This insulator brings a 12 mm copper stem at 35 kV through a transformer's earthed cover, with oil below and weather above. Heights are from the cover's top.

- **Seat:** face at 15 mm, hole 125 mm. The gasket, 155 mm outside, closes to 3 mm.
- **Clamp:** underside at 50 mm, bore 175 mm. It presses with 36 kN through a cushion, 169 to 196 mm across, that closes to 2 mm. Its earthed studs reach 80 mm.
- **Top:** a live 54 mm cap, with a 28 mm seal round the stem.
- **Bottom:** a 105 mm disc at −120 mm, sprung upward with 2.8 kN.

The stem wears a 24 mm paper sleeve up to 370 mm. The inside fills with oil, and air must escape at the cap.

It must withstand a 200 kV impulse, with at least 320 mm of air from cap to earth and 650 mm of surface path. 300 a year.

Porcelain insulates and bears decades of sun and rain. It is turned from a clay blank, fired and glazed. Firing leaves no face true, so the two sealing faces and the clamped shoulder are ground.

The crown is at 450 mm, 370 mm above the studs. Four sheds, 260 mm across at the bottom and 230 mm at the top, lengthen the surface path above the clamp to about 700 mm. Their upper sides slope, so rain runs off.

The clamp bears on a flange 200 mm across and 30 mm thick. Its load acts 7 mm outside the 168 mm body, so bending there is 36,000 × 7.25/(528 × 30²/6) = 3.3 MPa. That is low, as suits a brittle material.

The tail is 121 mm across, 2 mm clear of the hole all round. The 60 mm bore leaves oil round the sleeve. Above 390 mm it narrows as a cone to 14 mm, which leads air up to the cap.

The part in FreeCAD (millimetres):

```python
"""HV porcelain."""

import math
import FreeCAD as App
import Part
from FreeCAD import Vector

GASKET_GAP = 3
BUSHING_SEAT_T = 15
TAIL_DROP = 120
HV_HOLE = 125
HV_FLANGE_D = 200
HV_BORE = 60
HV_TOP = 450
HV_BODY, HV_SHEDS = (168, 154), ((118, 260), (204, 250), (290, 240), (376, 230))
PORCELAIN_FOOT = BUSHING_SEAT_T + GASKET_GAP
PORCELAIN_SHOULDER = 48
CROWN_D = 60
STEM_D = 12


def outline_of(points, rounded, radius):
    """A closed face in the XZ plane through the points, with the corners that rounded() picks filleted."""
    corners = [Vector(x, 0, z) for x, z in points]
    edges = []
    first = last = None
    for i, p in enumerate(corners):
        start = end = p
        arc = None
        if rounded(p):
            u = (corners[i - 1] - p).normalize()
            v = (corners[(i + 1) % len(corners)] - p).normalize()
            half = u.getAngle(v) / 2
            setback = radius / math.tan(half)
            start, end = p + u * setback, p + v * setback
            middle = p + (u + v).normalize() * (radius / math.sin(half) - radius)
            arc = Part.Arc(start, middle, end).toShape()
        if last is None:
            first = start
        else:
            edges.append(Part.LineSegment(last, start).toShape())
        if arc:
            edges.append(arc)
        last = end
    edges.append(Part.LineSegment(last, first).toShape())
    return Part.Face(Part.Wire(edges))


def porcelain(hole, flange, inner, top, body, sheds, shed_rise):
    """A hollow insulator: tail in the oil, clamping flange, tapered body with sheds, and a crown that rises from the top shed."""
    def body_r(z):
        return (body[0] + (body[1] - body[0]) * z / sheds[-1][0]) / 2

    tail, rim = hole / 2 - 2, shed_rise / 2
    profile = [(inner / 2, -TAIL_DROP), (tail - 3, -TAIL_DROP), (tail, -TAIL_DROP + 30), (tail, PORCELAIN_FOOT), (flange / 2, PORCELAIN_FOOT),
               (flange / 2, PORCELAIN_SHOULDER), (body[0] / 2, PORCELAIN_SHOULDER)]
    for z, d in sheds:
        profile += [(body_r(z), z), (d / 2, z - rim / 2), (d / 2, z + rim / 2), (body_r(z), z + shed_rise)]
    profile += [(CROWN_D / 2, top - shed_rise / 2.5), (CROWN_D / 2, top), (STEM_D / 2 + 1, top), (STEM_D / 2 + 1, top - 30), (inner / 2, top - 60)]
    section = outline_of(profile, lambda p: PORCELAIN_SHOULDER + 1 < p.z < top - 1 and p.x > inner / 2 + 1, rim / 2.5)
    return section.revolve(Vector(0, 0, 0), Vector(0, 0, 1), 360)


def make_hv_porcelain():
    return porcelain(HV_HOLE, HV_FLANGE_D, HV_BORE, HV_TOP, HV_BODY, HV_SHEDS, 20)


result = make_hv_porcelain()
Part.show(result)
```
